Four units at the rear of a robot need one common support, so that the outer cover can come off without touching a lead. They share an upright mounting plane, and the datum is where that plane meets the deck on the centreline. A charging nose 124 mm wide sits 34 mm up, with threads 54 mm to each side and leads that pass forward. A key switch with a 22 mm neck sits at 86 mm, a depth camera with two M3 threads 45 mm apart at 126 mm, with its plug 51 mm to one side, and a sonar board with holes 50 mm apart at 156 mm, held 10 mm behind the plane. The charger may push the nose forward with 160 N. Posts leave 86 mm to each side, a circuit board begins 48 mm ahead, and the next deck is 179 mm up. A battery socket 21 mm high stands on the deck, 28 to 44 mm ahead and 24 to 66 mm to the left. Build rate: 100 a year.

At 100 a year a folded sheet is the cheapest way to a flat panel with many holes. I use 2 mm aluminium, laser cut, folded and powder coated.

The web is 140 mm wide and 176 mm high, so it fits between the posts and leaves 3 mm under the upper deck. The left flange passes the battery socket by 2 mm, and the foot ends 5 mm short of it. The charger's push decides the rest: 160 N at 34 mm is 5.4 N m, trying to tip the panel forward. Side flanges stand on the deck and reach 40 mm forward. The foot's two screws are 27 mm behind the flanges' toes, so they hold 5.4 / 0.027 = 200 N between them, which is little for M4.

Above 40 mm the flanges narrow, to 16 mm at the top, because the units there are only light. The web has a 25 mm grommet hole for the nose's leads, another for the sonar's, and a slot for the camera's plug.

The part in CadQuery (millimetres):

```python
"""Rear bracket."""

import cadquery as cq

SIDES = (1, -1)
CLEAR = {3: 3.4, 4: 4.5, 5: 5.5, 6: 6.6, 8: 9}
STANDOFF_D = 4.2
FLOOR_Z, FLOOR_T = 100, 4
PILLAR_L = 110
MID_T = 4
COVER_T = 2
FLOOR_TOP = FLOOR_Z + FLOOR_T
MID_Z = FLOOR_TOP + PILLAR_L
MID_TOP = MID_Z + MID_T
REAR_WEB_Y, REAR_WEB_HALF, REAR_FLANGE, REAR_FOOT, REAR_FOOT_SCREW = 270, 70, (40, 16, 40), (56, 23), (42, 257)
DOCK_Z = 252
DOCK_SCREW_X = 54
DOCK_LEAD_X = 22
SWITCH_Z = 304
REAR_CAMERA_Z = 344
DEPTH_CAMERA = (90, 25, 25)
DEPTH_SCREW_X = 22.5
DEPTH_PLUG = (12, 10, 12)
DEPTH_PLUG_SLOT = (18, 11)
DEPTH_PLUG_X = (DEPTH_CAMERA[0] + DEPTH_PLUG[0]) / 2
SONAR_Z = 374
SONAR_SCREW_X = 25
CORE_H = 176
CORE_GROMMET = (25, 19)
STOP_HOLE = 22.3


def pair(centre, dx=0, dy=0):
    return [(centre[0] + s * dx, centre[1] + s * dy) for s in SIDES]


REAR_FOOT_XY = pair((0, REAR_FOOT_SCREW[1]), REAR_FOOT_SCREW[0])


def plug_slot():
    """The way for a depth camera's plug, in the wall that the camera stands on."""
    width, height = DEPTH_PLUG_SLOT
    return (
        cq.Workplane(origin=(-DEPTH_PLUG_X, REAR_WEB_Y - COVER_T / 2, REAR_CAMERA_Z - MID_TOP))
        .box(width, COVER_T, height)
        .edges("|Y")
        .fillet(2)
    )


def make_rear_bracket():
    """Stands on the middle deck, so that the covers come off without a lead.
    Z = 0 is the deck's top and +Y points to the rear. The mounting plane is at Y = 270, so the brief's datum is (0, 270, 0)."""
    deep, narrow, knee = REAR_FLANGE
    bracket = (
        cq.Workplane(origin=(0, REAR_WEB_Y - deep, 0))
        .box(2 * REAR_WEB_HALF, deep, CORE_H, centered=(True, False, False))
        .edges("|Z and >Y")
        .fillet(2 * COVER_T)
        .faces("<Y or |Z")
        .shell(-COVER_T)
    )

    # the flanges take the dock's push down to the deck, and narrow upward
    flange_cut = (
        cq.Workplane("YZ")
        .polyline([(REAR_WEB_Y - deep, knee), (REAR_WEB_Y - narrow, CORE_H), (REAR_WEB_Y - deep, CORE_H)])
        .close()
        .extrude(REAR_WEB_HALF, both=True)
    )
    # bend reliefs
    reliefs = cq.Workplane(origin=(0, REAR_WEB_Y - COVER_T / 2, 0)).box(
        2 * (REAR_FOOT[0] + COVER_T), 2 * COVER_T, 3 * COVER_T, centered=(True, True, False)
    )

    foot = (
        cq.Workplane(origin=(0, REAR_WEB_Y - REAR_FOOT[1], 0))
        .box(2 * REAR_FOOT[0], REAR_FOOT[1], 4 * COVER_T, centered=(True, False, False))
        .edges("|X and >Y and <Z")
        .fillet(2 * COVER_T)
        .faces("<Y or >Z or |X")
        .shell(-COVER_T)
    )
    foot_holes = cq.Workplane("XY").pushPoints(REAR_FOOT_XY).circle(CLEAR[4] / 2).extrude(COVER_T)

    bracket = bracket.cut(flange_cut).cut(reliefs).union(foot).cut(foot_holes)

    back = cq.Workplane("XZ", origin=(0, REAR_WEB_Y, -MID_TOP))
    return (
        bracket.copyWorkplane(back)
        .pushPoints(pair((0, DOCK_Z), DOCK_SCREW_X))
        .circle(CLEAR[4] / 2)
        .cutBlind(COVER_T)
        .pushPoints([(DOCK_LEAD_X, DOCK_Z), (0, SONAR_Z)])
        .circle(CORE_GROMMET[0] / 2)
        .cutBlind(COVER_T)
        .pushPoints([(0, SWITCH_Z)])
        .circle(STOP_HOLE / 2)
        .cutBlind(COVER_T)
        .pushPoints(pair((0, REAR_CAMERA_Z), DEPTH_SCREW_X))
        .circle(CLEAR[3] / 2)
        .cutBlind(COVER_T)
        .pushPoints(pair((0, SONAR_Z), SONAR_SCREW_X))
        .circle(STANDOFF_D / 2)
        .cutBlind(COVER_T)
        .cut(plug_slot())
    )


result = make_rear_bracket()
```
